A robot's joint sleeve has a 28 mm opening in its end, through which the wiring loom is fed during assembly, and it needs a lid that keeps out grit and takes knocks from stones. The sleeve's end face is flat and 50 mm across, the wall there is 3.5 mm thick, and four M2.5 threads lie on a 35 mm circle around the opening. Inside, the loom passes more than 6 mm below that face. The lid comes off whenever the loom is serviced, and seven are needed a year.

Seven lids a year, loaded only by knocks, suit PA12 printed from powder.

The disc is 42 mm across and 2.5 mm thick. That leaves 2 mm of material outside the four 2.9 mm screw holes and keeps the rim inside the 50 mm face, where stones catch it less.

A short ring underneath, 27.5 mm across and 2 mm deep, drops into the 28 mm opening. It centres the lid and makes grit turn a corner to get in. It ends well above the loom.

The ring is hollow, and its 24 mm recess runs 1.5 mm up into the disc. On a flat lid that would leave only 1 mm in the middle, so the centre rises 2 mm as a low cone and the wall there is 3 mm.

CAD program (build123d, mm):

```python
"""Hip cover."""

import math
from collections import namedtuple
from build123d import *

COARSE = {2: 0.4, 2.5: 0.45, 3: 0.5, 4: 0.7, 5: 0.8, 6: 1, 8: 1.25}
CLEAR = {2.5: 2.9, 3: 3.4, 4: 4.5, 5: 5.5, 6: 6.6, 8: 9}
SINK_D = 6.8  # takes ISO 10642 M3
Holes = namedtuple("Holes", "face at d depth kind blind", defaults=("plain", False))


def polar(radius, count, start=0):
    return [(radius * math.cos(a), radius * math.sin(a)) for a in (math.radians(start + 360 * k / count) for k in range(count))]


def above(z):
    return Plane.XY.offset(z)


def below(z):
    """A face at z that looks down; its y is the piece's -y."""
    return Plane((0, 0, z), (1, 0, 0), (0, 0, -1))


HIP_OPENING = 28
HIP_COVER_D, COVER_T, HIP_COVER_SCREWS = 42, 2.5, polar(17.5, 4, 45)
CUT = Mode.SUBTRACT
POINT_SLOPE = math.tan(math.radians(20))  # of a 140 degree drill


def half_section(outside, inside=None):
    """The corners (radius, z) of a turned piece, with its chamfers."""
    rows = list(outside) + list(inside or [(0, outside[0][1]), (0, outside[-1][1])])[::-1]
    corners = []
    for k, (d, z, *size) in enumerate(rows):
        for other in (rows[k - 1], rows[(k + 1) % len(rows)]) if size else ():
            way = Vector(other[0] / 2 - d / 2, other[1] - z).normalized() * size[0]
            corners.append((d / 2 + way.X, z + way.Y))
        corners += [] if size else [(d / 2, z)]
    return corners


def turned(outside, inside=None):
    with BuildSketch(Plane.XZ) as section:
        Polygon(*half_section(outside, inside), align=None)
    return section.sketch


def tap_drill(d):
    return round((d - COARSE[d]) * 20 + 0.01) / 20


def drilled_depth(holes):
    """A blind thread is drilled two pitches deeper than it is tapped."""
    return holes.depth + (2 * COARSE[holes.d] if holes.blind and holes.kind == "tap" else 0)


def drill(*sets):
    """Cuts sets of holes from the part that is being built."""
    for holes in sets:
        rows = [(holes.d, -holes.depth), (holes.d, 0)]
        if holes.kind == "sink":
            rows = [rows[0], (holes.d, (holes.d - SINK_D) / 2 - 0.04), (SINK_D + 0.08, 0)]
        if holes.blind and holes.kind == "plain":
            rows = [(0.02, -holes.depth - holes.d / 2 * POINT_SLOPE), *rows]
        elif holes.blind:
            core, floor = tap_drill(holes.d), -drilled_depth(holes)
            rows = [(0.02, floor - core / 2 * POINT_SLOPE), (core, floor), (core, -holes.depth), *rows]
        with BuildPart(mode=Mode.PRIVATE) as bit:
            revolve(turned(rows), Axis.Z)
        with Locations(holes.face), Locations(*holes.at):
            add(bit.part, mode=CUT)


def bore(face, at, d, depth):
    drill(Holes(face, at, d, depth))


with BuildPart() as cover:
    revolve(turned([(HIP_OPENING - 0.5, -2, 0.5), (HIP_OPENING - 0.5, 0), (HIP_COVER_D, 0), (HIP_COVER_D, COVER_T, 0.6), (28, COVER_T), (24, COVER_T + 2)]), Axis.Z)
    bore(below(-2), [(0, 0)], HIP_OPENING - 4, 3.5)
    bore(above(COVER_T), HIP_COVER_SCREWS, CLEAR[2.5], COVER_T)

result = cover.part
```
